In the platform lift, a bevel gearbox drives a screw jack 290 mm away, measured between their centres. Connect the two.

Both have a plain 16 mm shaft stub pointing at the other, in line. Each stub ends 85 mm from its own unit's centre and has a 5 mm cross hole at 70 mm. The gearbox case reaches 40 mm from its centre and the jack case 46 mm.

The connection turns at 600 rpm at most. If a jack jams, the motor's peak can put 36 N m through this one link. Gearbox, link and jack are pushed together endwise on a bench, then lowered into the robot as one train. The space is dusty but covered. Eighty a year are needed.

The stubs already face each other in line, so one sleeve can be both shaft and coupling. I use drawn S355 tube, 26 mm outside with a 5 mm wall, whose bore nearly matches the stubs. Only the ends are reamed, to 16.1 mm.

At 180 mm long, the sleeve covers 30 mm of each stub and stays clear of both cases. The reaming goes 33 mm deep, so 3 mm remain at each stub's end for errors in the stub's length. The two pins fix the spacing of the units; its errors are taken up where their feet are screwed down, by M8 screws in 9 mm holes.

A 5 mm cross hole 15 mm from each end matches the stub's hole and takes a spring pin. At 36 N m the pin is sheared with 36 / 0.016 = 2.3 kN at each side and presses on the tube wall with about 90 MPa. Torsion in the tube is only 12 MPa. Both holes are drilled in a jig so that they lie in one plane. Zinc plating is enough under cover.

The part in FreeCAD (millimetres):

```python
"""Line shaft, along z. The origin lies midway between the centres of gearbox and jack."""

import FreeCAD as App
import Part
from FreeCAD import Vector

X = Vector(1, 0, 0)
Z = Vector(0, 0, 1)
JACKS_Y = (-780, -200)
LIFT_Y = sum(JACKS_Y) / 2
STUB = 16
STUB_END = 85
STUB_PIN = 70
SLEEVE_START = 55
LIFT_SHAFT, PIN_D = (26, 5), 5


def both(half, about=0):
    return about - half, about + half


def drill(shape, points, way, d, depth):
    return shape.cut([Part.makeCylinder(d / 2, depth, p, way) for p in points])


def lift_shaft(span):
    d, wall = LIFT_SHAFT
    ends = both(span / 2 - SLEEVE_START)
    start, length = Vector(0, 0, ends[0]), ends[1] - ends[0]
    tube = Part.makeCylinder(d / 2, length, start)
    tube = tube.cut(Part.makeCylinder(d / 2 - wall, length, start))
    for z, way in zip(ends, (Z, -Z)):
        tube = drill(tube, [Vector(0, 0, z)], way, STUB + 0.1, STUB_END - SLEEVE_START + 3)
    pins = [Vector(d / 2 + 1, 0, z) for z in both(span / 2 - STUB_PIN)]
    return drill(tube, pins, -X, PIN_D, d + 2)


shaft = lift_shaft(LIFT_Y - JACKS_Y[0])

result = shaft
Part.show(result)
```
